- Wires and an air hose run through the middle of a hollow reducer in a robot's forearm. This part keeps them off the spinning shaft.
- Datum: outer face of the reducer's cover, on its axis, inward positive, mm.
- Cover: Ø19.1 bore from 0 to 4; two M3 threads, 4 deep, on Ø29. Up to 6 of free height outside it, within Ø59.
- Shaft: Ø21 bore from 5 to 52.5, then a pulley with a Ø20 bore to 72.5 and screw heads to 75.5. It turns at up to 3,300 rpm and must not be touched.
- The bundle is about 9.5 across. It lies loose and greased, and twists up to 190° either way.
- The bundle must not meet an edge at the mouth.
- 1,000 a year.

The wires twist and slide here all day, so the wall should be slippery, smooth and free of seams. Acetal suits that, and at 1,000 a year a simple mould pays.

The tube is 82 mm long with a 1.3 mm wall. It ends 4 mm beyond the pulley's screw heads, so the bundle leaves clear of everything that spins. Outside it tapers from Ø19 at the collar to Ø17.4. The taper lets it leave the mould, and it keeps at least 1 mm between tube and shaft all the way. The Ø19 root sits in the cover's Ø19.1 bore, which centres it.

The bore narrows from 16.4 to 14.8 mm, which leaves a 9.5 mm bundle free to twist. Its mouth has a 2 mm radius, which ends within the collar's 2.5 mm and leaves the tube its full 1.3 mm wall. A 45° flare would have a sharp corner at each end, and the wires would rub on both as they twist. The far end's inner edge has a 1 mm radius for the same reason. The bore is narrowest there, so the mould's core can't form that radius: a stub in the cavity does, and any flash where the two meet is trimmed off. A Ø37 collar, 2.5 mm thick, takes the two M3 screws and the gate.

The model, in CadQuery:

```python
"""J4 cable tube. z = 0 is the collar's outer face, 2.5 mm outside the brief's datum; z runs inward."""

import math
import cadquery as cq

CLEARANCE = {3: 3.4}
TUBE_COLLAR = 2.5

bore = 21
length = 82
root = bore / 2 - 1
end = root - length * math.tan(math.radians(0.55))

# a liner that keeps the harness off the input shaft
tube = (
    cq.Workplane("XZ")
    .polyline([
        (root + 9, 0),
        (root + 9, TUBE_COLLAR),
        (root, TUBE_COLLAR),
        (end, length),
        (end - 1.3, length),
        (root - 1.3, 0),
    ])
    .close()
    .revolve(360, (0, 0, 0), (0, 1, 0))
)

# both ends of the bore are rounded for the wires
tube = tube.faces(">Z").edges(cq.selectors.RadiusNthSelector(0)).fillet(1)
tube = tube.faces("<Z").edges(cq.selectors.RadiusNthSelector(0)).fillet(2)

tube_holes = (
    cq.Workplane("XY")
    .polarArray((bore + 8) / 2, 90, 360, 2)
    .circle(CLEARANCE[3] / 2)
    .extrude(TUBE_COLLAR)
)

result = tube.cut(tube_holes)
```
